A small DC motor sits loosely in a plastic sleeve and has to be held there, yet come out by hand. Design the piece that does it. Datum: the motor's rear face, forward positive. The motor is 15 mm over its flats and has a rear boss 10 mm across and 2 mm long. Two solder tags stand on one flat, 2.7 mm ahead of the datum and 5.5 mm each side of centre.

The sleeve ends at 13.45 mm and is 17.4 mm over its flat outsides. Each outside has a hooked lug, 4.5 mm wide and 2.2 mm long, with its front face at 19.45 mm and 1.1 mm of room under the hook, which reaches 1.3 mm further forward. The motor's two leads, 1.3 mm thick, cross one flat just behind the sleeve and need strain relief. Expect knocks from a toy-sized car. Yearly need: 40,000.

It has to stretch over two hooks and keep pulling, so it is an elastic loop moulded in TPU. Two slides form the outsides of the legs and their windows.

Relaxed, it measures 18.65 mm from the ring to the windows' front edges, against 19.45 mm on the motor. The missing 0.8 mm, about 4%, keeps the motor pressed home. The strap is 0.9 mm thick and fits under the hooks.

At the back, a ring with a 10.2 mm hole sits round the motor's boss and centres the strap. The legs are 8 mm wide there and pass between the solder tags with more than 1 mm on each side. They widen to 11 mm at the hooks, which leaves 3 mm beside each window.

Behind the sleeve each leg runs straight on for 3.5 mm before it slopes in. That leaves 1.2 mm over the motor's flat, so by itself the strap squeezes the 1.3 mm leads, but too lightly for strain relief. With 50 MPa for the TPU, the stretch pulls each 8 x 0.9 mm leg with about 15 N. The leg runs almost level from the hook to the leads and slopes down by 0.12 rad behind them, so it presses on them with 1.8 N; at a friction of 0.4 on both sides, that holds about 1.4 N for the two together. A harder tug would reach the solder, so a 2.5 mm wide cable tie holds the leads. Once across the flat, each lead turns back beside the leg to its tag. There the tie, with its rear edge 6 mm ahead of the datum, is drawn round leads and motor with 30 N, before the strap goes on over it. It bends by about 0.6 rad over each lead and presses on it with 18 N; at the same friction, that holds about 14 N a lead, and still 7 N if half the pull creeps away. The tie's head, about 3 mm high, goes under the motor, since the car's plate lies only 2.5 mm above it.

About 1 mm thick, the tie lifts the leg on the bare flat by less than 0.3 mm. Over the leads it carries the other leg 2.3 mm above the flat, which stretches that leg about 0.4 mm more and raises its pull to about 23 N. Both legs stay free to unhook by hand, and the tie comes out with the motor.

CAD program (build123d, mm):

```python
"""Motor strap. Hooks over both lugs and draws the motor into its socket. A cable tie under it, bought and not drawn here, holds the two leads against the can. x points forward along the motor's axis, and the motor's rear face lies at x = -50.95."""

from build123d import *

play = 0.2
case_w = 18.8
case_back_x = -25.8
socket_end_x, socket_w = -37.5, 17.4
lug_x = -31.5
lug_l = 2.2
lug_w = 4.5
motor_flats = 15
motor_l = 25
motor_tail_d = 10
motor_x = case_back_x - 0.15
strap_t, strap_w, strap_eye_w, strap_ring_d, strap_end_x, strap_bend_r, strap_stretch = 0.9, 8, 11, 13.2, -28, 1, 0.8
strap_back_x = motor_x - motor_l + strap_stretch / 2  # unstretched, it is short at both ends
lead_pitch = 1.4


def strap_line():
    """The strap's inner face as (x, z), from the end of one leg round the motor's back to the other."""
    leg = [(strap_end_x, socket_w / 2), (socket_end_x - 2.5 * lead_pitch, socket_w / 2), (strap_back_x, motor_flats / 2)]
    return leg + [(x, -z) for x, z in reversed(leg)]


back_x, eye_x = strap_back_x, socket_end_x - 2
with BuildPart() as strap:
    with BuildSketch(Plane.XZ):
        with BuildLine():
            FilletPolyline(*strap_line(), radius=strap_bend_r)
            offset(amount=strap_t, side=Side.RIGHT, kind=Kind.INTERSECTION)
        make_face()
    extrude(amount=strap_eye_w, both=True)
    with BuildSketch() as plan:
        with BuildLine():
            edge = [(strap_end_x, strap_eye_w / 2), (socket_end_x, strap_eye_w / 2), (eye_x, strap_w / 2), (back_x - 2 * strap_t, strap_w / 2)]
            Polyline(*edge, *[(x, -y) for x, y in reversed(edge)], close=True)
        make_face()
        fillet(plan.vertices().group_by(Axis.X)[-1], 1)
        with Locations((lug_x - strap_stretch / 2, 0)):
            Rectangle(lug_l + 1, lug_w + 2 * play, align=(Align.MAX, Align.CENTER), mode=Mode.SUBTRACT)
    extrude(amount=case_w, both=True, mode=Mode.INTERSECT)
    with BuildSketch(Plane.YZ.offset(back_x)):  # ring round the motor's rear boss
        Circle(strap_ring_d / 2)
    extrude(amount=-strap_t)
    with BuildSketch(Plane.YZ.offset(back_x)):
        Circle((motor_tail_d + play) / 2)
    extrude(amount=-strap_t, mode=Mode.SUBTRACT)

result = strap.part
```
